A disk drive's single disk must be held on its motor hub so that it never slips, even when the drive is dropped. Design the piece that holds it.

Take the hub's top face as z0, on the spin axis. The disk's upper face lies at z-0.65; its bore is 25 mm. The hub supports it from below out to 31 mm across. The hub's top has a nose 6.8 mm across and 1 mm high, and six M2 threads on a 12 mm circle. Screw heads are 3.8 mm across.

A 350 g shock pushes the disk with 80 N in any direction. It spins at 7,200 rpm, between 5 and 55 °C, in a chamber that must stay free of particles. The head comes close, so keep within 36 mm across. Quantity: 2,000,000 a year.

The disk needs a steady force well above 80 N that does not fade with temperature, so the clamp is a spring: a dish of 0.5 mm hard 301 stainless.

Free, its rim hangs 0.87 mm below the hub's top, while the disk lies only 0.65 mm below. The screws close the 0.22 mm difference, for an estimated 470 N. With friction of 0.1 on two faces that resists 94 N sideways. The force is still to be measured.

The rim bears between radii of about 14.5 and 15.5 mm, directly over the hub's support, so it does not bend the disk.

It is blanked, dished, trimmed and pierced. The rim is then ground, because its height sets the preload. Tumbling and passivating remove burrs and loose particles. The 7 mm bore centres it on the nose with 0.1 mm all round.

The model, in CadQuery:

```python
"""Disk clamp. A spring dish, drawn free: its ground rim lies CLAMP_PRESS lower than the disk lets it, and presses with about 470 N."""

from math import atan2, cos, radians, sin, tan
import cadquery as cq

SCREW_HOLE = 2.4
DISK_TOP = 11.55
HUB_TOP = 12.2
CLAMP_D, CLAMP_BORE, CLAMP_T, CLAMP_PCD, CLAMP_SCREWS = 31, 7, 0.5, 12, 6
CLAMP_KNEE, CLAMP_RUN, CLAMP_R, CLAMP_PRESS, CLAMP_GROUND = 12.6, 2, 2.4, 0.22, 0.1


def polar(r, angle, about=(0, 0)):
    return about[0] + r * cos(radians(angle)), about[1] + r * sin(radians(angle))


CLAMP_DROP = HUB_TOP - DISK_TOP + CLAMP_PRESS
CLAMP_HOLES = [polar(CLAMP_PCD / 2, k * 360 / CLAMP_SCREWS) for k in range(CLAMP_SCREWS)]


def level(z):
    return cq.Workplane("XY", origin=(0, 0, z))


def clamp_form(rise, radius):
    """All that lies under the clamp's lower face (rise 0), or under its upper face (rise CLAMP_T)."""
    drop, knee, run = CLAMP_DROP + CLAMP_GROUND, CLAMP_KNEE, CLAMP_RUN
    shift = rise * tan(atan2(drop, run) / 2)
    return (
        cq.Workplane("XZ")
        .polyline([(0, -5), (radius, -5), (radius, rise - drop), (knee + run + shift, rise - drop), (knee + shift, rise), (0, rise)])
        .close()
        .revolve(360, (0, 0, 0), (0, 1, 0))
        .edges("%CIRCLE")
        .edges(cq.selectors.RadiusNthSelector(1))
        .fillet(CLAMP_R + CLAMP_T - rise)
        .edges(">Z")
        .fillet(CLAMP_R + rise)
    )


clamp = (
    clamp_form(CLAMP_T, CLAMP_D / 2)
    .cut(clamp_form(0, CLAMP_D))
    .intersect(level(-CLAMP_DROP).circle(CLAMP_D).extrude(CLAMP_D))
    .copyWorkplane(level(CLAMP_T))
    .hole(CLAMP_BORE)
    .pushPoints(CLAMP_HOLES)
    .hole(SCREW_HOLE)
)

result = clamp
```
